Needed: the rotating output of a welding robot's wrist, 1,500 a year. It carries 6 kg of torch and tool, and the torch cable passes through its middle.

Along its axis, from the tool's mounting plane backward:
- Tool: six M4 screws on a 53 mm circle, a 4 mm dowel on the same circle, and a 65 mm centring diameter.
- Front seal lip, 65 mm, at 9 to 16. This seal goes on last, over the tool end, lip first.
- Crossed roller bearing, 60 mm bore, at 27 to 35.
- Gear wheel with its shim: 46 mm bore, from 35 to 41.5, fixed by six M3 screws on a 53 mm circle; their heads are at the rear.
- Rear seal lip, 46 mm, at 60.5 to 64.5. The piece enters it against the lip.
- Clear way for the cable: at least 35 mm.

Peak loads are 30 N m about the axis and 54 N m tilting. Grease lies between the seals.

Two seals run on this piece and a bearing sits on it, so hardness of surface and true running decide. It is turned from C45, with bearing seat, seal land and bore cut in one chucking. Aluminium would wear under the lips. So would C45 as turned: it has about 200 HB, under 20 HRC, and the lips want at least 45 HRC. Both seal lands are therefore induction-hardened to 45 HRC or more, at most 1 mm deep, so that 2 mm of the tail's wall stays tough. Then they are plunge-ground, without lead, in one setting with the bearing seat.

The outside steps down toward the rear, 65, 60 and 46 mm, so that bearing, wheel and rear seal all go on from that end. The bearing's inner ring rests on the 65 mm shoulder. The 60 mm seat is 0.2 mm shorter than the ring, so the wheel's screws press wheel, shim and ring together, and no separate nut is needed.

The bore is 40 mm, which leaves a 3 mm wall in the 46 mm tail. That tail carries only the wheel's centring and the seal. A 25° cone at its end, 1 mm deep, opens the lip during assembly. The tool end has only a 0.4 mm chamfer, too little for the front lip, and a cone there would eat into the centring diameter; that seal goes on over a tapered fitting sleeve, hollow to clear the dowel.

At 30 N m each tool screw holds 30/0.0265/6 = 189 N by friction.

CAD program (FreeCAD, mm):

```python
"""Tool flange. Its axis is z: the tool's mounting plane lies at z = 125, the rear end at z = 59."""

import math
import FreeCAD as App
import Part
from FreeCAD import Vector

UP, DOWN = Vector(0, 0, 1), Vector(0, 0, -1)
FLANGE_AHEAD = 125
SEAL_CONE = 25  # degrees to the axis
SLIP = 0.01
DRAW_GAP = 0.2  # left beside a bearing ring, so that the screws clamp the ring
PITCH = {3: 0.5, 4: 0.7}
DOWEL = 4


def polar(radius, angle):
    return radius * math.cos(math.radians(angle)), radius * math.sin(math.radians(angle))


def ring(circle, count, z, first=0):
    """Evenly spaced spots on a bolt circle."""
    return [Vector(*polar(circle / 2, first + 360 * k / count), z) for k in range(count)]


def tapped(m, length, grip, way, spots):
    """The blind threads for a set of screws: spots lie on the tapped face, way points to the heads, grip is the thickness that they clamp."""
    depth = length - grip + 2 * PITCH[m]
    beyond = 2 * PITCH[m]  # the tap drill's depth under a blind thread
    core = (m - PITCH[m]) / 2
    holes = []
    for spot in spots:
        thread = Part.makeCylinder(m / 2, depth, spot, -way)
        drill = Part.makeCylinder(core, beyond, spot - way * depth, -way)
        holes.append(thread.fuse(drill))
    return holes


RING_TOP = 59
WHEEL_RECESS = 83.5
RING_GEAR_SCREWS = tapped(3, 12, 90 + DRAW_GAP - WHEEL_RECESS, DOWN, ring(53, 6, 90 + DRAW_GAP))
TOOL_SCREWS = tapped(4, 12, 6, UP, ring(53, 6, FLANGE_AHEAD))
TOOL_DOWEL = [Part.makeCylinder(DOWEL / 2, 5, spot, DOWN) for spot in ring(53, 1, FLANGE_AHEAD, 90)]

# Both seal lands, on the 46 and the 65, are induction-hardened to 45 HRC or more, then plunge-ground with the bearing seat
rear_land = 46 / 2 - SLIP
front_land = 65 / 2 - SLIP
shoulder = 90 + DRAW_GAP
bore = 40 / 2

# A cone at the rear end opens a seal's lip as the piece is pushed in
deep = 1
long = round(deep / math.tan(math.radians(SEAL_CONE)), 1)

size = 0.4  # a lead-in on each square outside corner

section = [
    (rear_land - deep, RING_TOP),
    (rear_land, RING_TOP + long),
    (rear_land, shoulder),
    (30 - size, shoulder),
    (30, shoulder + size),
    (30, 98),
    (front_land - size, 98),
    (front_land, 98 + size),
    (front_land, FLANGE_AHEAD - size),
    (front_land - size, FLANGE_AHEAD),
    (bore + size, FLANGE_AHEAD),
    (bore, FLANGE_AHEAD - size),
    (bore, RING_TOP + size),
    (bore + size, RING_TOP),
]
profile = Part.makePolygon([Vector(r, 0, z) for r, z in section + section[:1]])
piece = Part.Face(profile).revolve(Vector(0, 0, 0), UP, 360)

result = piece.cut(RING_GEAR_SCREWS + TOOL_SCREWS + TOOL_DOWEL)
Part.show(result)
```
